- Job: the bottom of a water case round a wafer grinder's turning table. It catches silicon slurry and leads it to a drain.
- Datum: table axis, x right, y to the rear; z = 0 on the machined iron pads that carry it.
- An iron ring 728 mm across rises through its middle.
- A 2 mm collar, 740 mm outside, is welded round that ring to hold the water back.
- 2 mm walls are welded on. Their outer faces run through (±175, −405), (±440, −140) and (±440, 415).
- A drain tube, 50 mm outside and 46 mm bore, starts at the wall's rear face, y = 415, with its axis at x = 0, z = 25. No water may stand in front of it.
- Two gauge posts are bolted through to the iron with M8 at (±414, −26) and (±414, 48).
- Water and slurry at 20 to 30 °C.
- 120 a year.

The floor lies on iron pads, and the gauge posts are bolted through it to the iron, so flat sheet is enough. I use 2 mm stainless 304, the same thickness as the walls, which suits the weld and stands the slurry. It is laser cut, and passivated after the case is welded.

The outline runs 3 mm outside the walls all round, which gives a ledge for an outside fillet weld. The middle hole is 732 mm: it clears the 728 mm iron ring by 2 mm a side and leaves a 2 mm ledge inside the collar.

The drain tube's lowest outside point is at z = 0 and its bore starts at z = 2. A 2 mm floor therefore ends flush with the bore and leaves no sill. The tube would hit the 3 mm ledge, so I notch that 50 mm wide.

Four 9 mm holes pass the gauge posts' M8 screws. The corners are rounded to 5 mm.

The model, in FreeCAD:

```python
"""Case floor."""

import math
import FreeCAD as App
import Part
from FreeCAD import Vector

CLEAR = {3: 3.4, 4: 4.5, 5: 5.5, 6: 6.6, 8: 9, 10: 11, 12: 13.5, 16: 17.5}  # clearance holes
CASE_T = 2
CASE_X = 440
CASE_REAR = 415
CASE_FRONT = -405
CASE_NOSE = 175
COLLAR_D = 740
DRAIN_D = 50
GAUGE_AT = (414, 11)
GAUGE_SCREWS = 37


def span(size, middle=0):
    return (middle - size / 2, middle + size / 2)


def grid(xs, ys, zs):
    """Every point of the given rows; a single number is one row."""
    xs, ys, zs = (v if isinstance(v, (tuple, list)) else (v,) for v in (xs, ys, zs))
    return [Vector(x, y, z) for x in xs for y in ys for z in zs]


def slab(corners, limits, r):
    """An outline with corners of radius r, extruded between two levels."""
    bottom, top = limits
    points = [Vector(x, y, bottom) for x, y in corners]
    solid = Part.Face(Part.makePolygon(points + points[:1])).extrude(Vector(0, 0, top - bottom))
    uprights = [e for e in solid.Edges if abs(e.CenterOfMass.z - (bottom + top) / 2) < 1e-4]
    return solid.makeFillet(r, uprights)


def case_front_line(inward):
    x, y, nose = CASE_X - inward, CASE_FRONT + inward, CASE_NOSE - inward * math.tan(math.radians(22.5))
    return [(-x, y + x - nose), (-nose, y), (nose, y), (x, y + x - nose)]


floor = slab([*case_front_line(-3), (CASE_X + 3, CASE_REAR + 3), (-CASE_X - 3, CASE_REAR + 3)], (0, CASE_T), 5)
collar = Part.makeCylinder((COLLAR_D - 2 * CASE_T - 4) / 2, CASE_T)
drain = Part.makeBox(DRAIN_D, 3, CASE_T, Vector(-DRAIN_D / 2, CASE_REAR, 0))
screws = [
    Part.makeCylinder(CLEAR[8] / 2, CASE_T, p)
    for p in grid(span(2 * GAUGE_AT[0]), span(2 * GAUGE_SCREWS, GAUGE_AT[1]), 0)
]

result = floor.cut([collar, drain, *screws])
Part.show(result)
```
